To let a load out of this winch, the driving claws take the load and the holding pawl must then jump clear by itself. A spring carried on that pawl stores the push. 60,000 a year.

Seen from the side, with the pawl's pivot as datum:
- It sits round a 10 mm tube at the pivot, in a space 8 mm long beside the pawl's inner face, which is 13.25 mm from the mid-plane.
- It pulls on the pawl's 7 mm cross bar, 22.8 mm from the pivot.
- The claws arrive 19 mm from the pivot, 85 degrees counter-clockwise from the bar, seen from the claws' side. They lie 13.3 to 19.3 mm from the mid-plane.
- They push the spring's free end round toward the bar by up to 48 degrees.
- It must beat the pawl's return spring, up to 170 N mm, early in that movement, and be slack when the claws are away.
- Outdoor use, lightly oiled.

The claws move round the pivot, so a torsion coil on the pivot tube suits. It is 1.6 mm spring wire of a strong grade, coiled left-handed, then zinc plated and baked.

The coil has a mean diameter of 13 mm and 2.4 turns at 2.4 mm pitch. That makes it 7.4 mm long in the 8 mm space. Its 11.4 mm bore closes to about 10.7 mm when wound by 48 degrees, still free of the tube.

The coil gives roughly 12 N mm a degree, so about 15 degrees of winding overcomes the return spring. At the full 48 degrees the wire is stressed to about 1,410 MPa, or 1,250 MPa with the give of the legs counted. The usual limit is 70% of the wire's strength, some 1,430 MPa for a strong grade at 1.6 mm. A 2 mm wire would overcome the return spring after about 6 degrees, but it would reach about 1,760 MPa, or 1,560 MPa with the legs, against about 1,390 MPa allowed at that size. It would be likely to take a set or break early, since every tooth let down winds it again.

Samples must show that the spring doesn't take a set. The 70% holds for a spring that is seldom wound, and letting out the whole rope winds this one some 270 times. So samples must also be wound by 48 degrees as often as in a working life, without breaking.

One leg ends in an eye bent 230 degrees round the bar, with a 7.2 mm bore. It stays hooked on while the spring is slack. The other leg reaches 19 mm from the pivot and turns sideways into a 7.5 mm toe, long enough to cross the path of all three claws.

The part in FreeCAD (millimetres):

```python
"""Trip spring.

Z is the pivot's axis and points away from the mid-plane; Z = 0 is the middle of the wire in the toe's leg, 12.35 mm from the mid-plane.
The spring is turned so that its coil starts on +X, and the last step mirrors it into a left-hand coil with its toe toward +Z.
"""

import FreeCAD as App
import Part
from FreeCAD import Vector
from math import acos, atan2, cos, degrees, hypot, pi, radians, sin, sqrt

PLAY = 0.2
BAR_AT = (-21, 9)
BAR_D = 7
COIL_R = 6.5
TOE_R = 3.5
TRIP_WIRE, TRIP_PITCH, TRIP_TURNS, TRIP_REACH, TRIP_ANGLE, TRIP_TOE, TRIP_EYE = 1.6, 2.4, 2, 19, -118, 7.5, 230  # lifts the holding pawl to let a load down


def polar(r, angle, about=(0, 0)):
    return about[0] + r * cos(radians(angle)), about[1] + r * sin(radians(angle))


def make_bezier(points):
    curve = Part.BezierCurve()
    curve.setPoles(points)
    return curve.toShape()


def make_tangent_arc(start, tangent, end):
    """An arc from start to end that leaves start along tangent."""
    chord = end - start
    t, c = Vector(tangent).normalize(), Vector(chord).normalize()
    middle = start + (t + c) * (chord.Length / 2 / (1 + t.dot(c)))
    return Part.Arc(start, middle, end).toShape()


def make_torsion_spring(wire, radius, pitch, sweep_angle, legs, toe, eye):
    """A right-hand coil about Z that starts on +X, with a tangent leg at each end; a toe turns the first one down, an eye ends the second."""
    along = Vector(*polar(1, sweep_angle + 90), 0)
    rise = Vector(0, 0, pitch / (2 * pi * radius))
    halves = round(sweep_angle / 180)
    turn, climb = sweep_angle / halves, pitch * sweep_angle / 360 / halves
    half = Part.makeHelix(pitch, climb, radius).Edges[0]
    coil = [half.rotated(Vector(0, 0, 0), Vector(0, 0, 1), i * turn).translated(Vector(0, 0, i * climb)) for i in range(halves)]

    # first leg and its toe
    coil_start = Vector(radius, 0, 0)
    leg_start = Vector(radius, TOE_R - legs[0], 0)
    lead_in = coil_start - (Vector(0, 1, 0) + rise).normalize() * wire
    toe_end, knee_end = Vector(radius, -legs[0], -toe), Vector(radius, -legs[0], -TOE_R)
    first = [
        Part.LineSegment(toe_end, knee_end).toShape(),
        make_tangent_arc(leg_start, leg_start - lead_in, knee_end),
        make_bezier([leg_start, lead_in, coil_start]),
    ]

    # second leg and its eye
    coil_end = Vector(*polar(radius, sweep_angle), pitch * sweep_angle / 360)
    lead_out = coil_end + (along + rise).normalize() * wire
    leg_end = coil_end + along * legs[1]
    eye_points = [leg_end + Vector(*polar(eye, sweep_angle + 180 - a, polar(eye, sweep_angle)), 0) for a in (0, TRIP_EYE / 2, TRIP_EYE)]
    second = [
        make_bezier([coil_end, lead_out, coil_end + along * (2 * wire), leg_end]),
        Part.Arc(*eye_points).toShape(),
    ]

    path = Part.Wire([*first, *coil, *second])
    profile = Part.Wire([Part.Circle(toe_end, Vector(0, 0, 1), wire / 2).toShape()])
    return path.makePipeShell([profile], True, False, 1)


BAR_R, BAR_ANGLE, TRIP_EYE_R = hypot(*BAR_AT), degrees(atan2(*BAR_AT[::-1])), (BAR_D + TRIP_WIRE + PLAY) / 2
TRIP_LEGS = (sqrt(TRIP_REACH**2 - COIL_R**2), sqrt(BAR_R**2 - (COIL_R + TRIP_EYE_R) ** 2))
TRIP_FROM = TRIP_ANGLE + degrees(acos(COIL_R / TRIP_REACH))
TRIP_SWEEP = 360 * TRIP_TURNS + BAR_ANGLE - degrees(acos((COIL_R + TRIP_EYE_R) / BAR_R)) - TRIP_FROM

spring = make_torsion_spring(TRIP_WIRE, COIL_R, TRIP_PITCH, TRIP_SWEEP, TRIP_LEGS, TRIP_TOE, TRIP_EYE_R)
result = spring.mirror(Vector(0, 0, 0), Vector(0, 0, 1))
Part.show(result)
```
